- Holds, inside a column, the screws that clamp a bearing housing to the column's front wall.
- Datum: the face of a 2 mm insulating sheet that lies on the wall's inside. The sheet is 250 mm in diameter.
- An insulating bush, 150 mm in diameter, stands 5 mm out of the sheet on the same axis.
- Eight M8 screws arrive on a 214 mm circle, the first at 22.5 degrees, and reach 12 mm past the datum. Each pulls with 16 kN.
- The ring is at welding voltage, so its edge must stay at least 5 mm inside the sheet's.
- It follows the housing when that is shifted by up to 6 mm, and no spanner is to be held on it.
- It enters through a window 260 mm wide and 284 mm high.
- 300 a year.

Eight loose nuts would each need holding from behind, so the threads belong in one plate. It is a flat ring of S235, laser-cut, then tapped in a jig with eight M8 on the 214 mm circle.

Thickness follows from the screws. They reach 12 mm past the sheet, and a 12.7 mm ring uses all of that, one and a half diameters of thread, without a tip standing out.

The outside is 238 mm. That leaves 6 mm of bare sheet round the edge for insulation, 8 mm of steel outside the threads, and room to pass the window.

The bore is 150.6 mm, so the ring hangs on the bush with 0.3 mm of play all round. That keeps the threads on the screws' circle while they are started from outside, wherever the housing has been shifted.

The part in build123d (millimetres):

```python
"""Tail clamp ring. The disc screws' nut, inside the column where no spatter reaches it; it moves with the housing.

The face at z = TOP_T lies on the insulating sheet, and the screws enter there; z = 0 is the side away from the wall.
"""

import math
from typing import NamedTuple
from build123d import *

class Holes(NamedTuple):
    """Like holes in one face. "out" is the face's normal; the depth of a blind tapped hole is that of its thread."""

    spots: list
    d: float
    depth: float
    out: tuple = (0, 0, 1)
    tapped: bool = False
    blind: bool = False
    reamed: bool = False
    counterbore: tuple = None
    countersink: float = None
    fine: float = None

    @property
    def pitch(self):
        return self.fine or PITCH[self.d]

    @property
    def tap_drill(self):
        return self.d - self.fine if self.fine else TAP_DRILL[self.d]


def ring(circle, count, z, first=0, centre=(0, 0)):
    """Evenly spaced spots on a bolt circle."""
    return [polar(circle, first + 360 * k / count, z, centre) for k in range(count)]


def polar(circle, angle, z, centre=(0, 0)):
    return (centre[0] + circle / 2 * math.cos(math.radians(angle)), centre[1] + circle / 2 * math.sin(math.radians(angle)), z)


def lifted(spots, z):
    return [(x, y, z) for x, y, _ in spots]


UP = (0, 0, 1)
PITCH = {4: 0.7, 5: 0.8, 6: 1, 8: 1.25, 10: 1.5, 12: 1.75}
TAP_DRILL = {4: 3.3, 5: 4.2, 6: 5, 8: 6.8, 10: 8.5, 12: 10.2}
CLEARANCE = {4: 4.5, 6: 6.6, 8: 9, 10: 11, 12: 13.5}
COUNTERBORE_M8 = (15, 9)
RUN_OUT = 2  # pitches drilled past a blind thread
TOP_T = 12.7
INSULATOR_T = 4
TAIL_DISC = 238
DISC_FRONT = 26
TAIL_BUSH = 150
DISC_HOLES = Holes(ring(214, 8, DISC_FRONT, 22.5), CLEARANCE[8], DISC_FRONT - INSULATOR_T, counterbore=COUNTERBORE_M8)
TAIL_RING = (TAIL_DISC, TAIL_BUSH + 0.6)
TAIL_RING_THREADS = Holes(lifted(DISC_HOLES.spots, TOP_T), 8, TOP_T, tapped=True)


def drill(*patterns):
    """Cuts hole patterns into the piece being built."""
    for holes in patterns:
        down = (Align.CENTER, Align.CENTER, Align.MAX)
        with Locations(*[Plane(spot, z_dir=holes.out) for spot in holes.spots]):
            Cylinder(holes.d / 2, holes.depth, align=down, mode=Mode.SUBTRACT)
            if holes.tapped and holes.blind:
                Cylinder(holes.tap_drill / 2, holes.depth + RUN_OUT * holes.pitch, align=down, mode=Mode.SUBTRACT)
            if holes.counterbore:
                Cylinder(holes.counterbore[0] / 2, holes.counterbore[1], align=down, mode=Mode.SUBTRACT)
            if holes.countersink:
                Cone(holes.d / 2, holes.countersink / 2, (holes.countersink - holes.d) / 2, align=down, mode=Mode.SUBTRACT)


def plate(outline, thickness, *patterns):
    """A flat piece with its drilled holes."""
    with BuildPart() as part:
        extrude(outline, thickness, dir=UP)
        drill(*patterns)
    return part.part


def annulus(outside, bore):
    with BuildSketch() as sketch:
        Circle(outside / 2)
        Circle(bore / 2, mode=Mode.SUBTRACT)
    return sketch.sketch


result = plate(annulus(*TAIL_RING), TOP_T, TAIL_RING_THREADS)
```
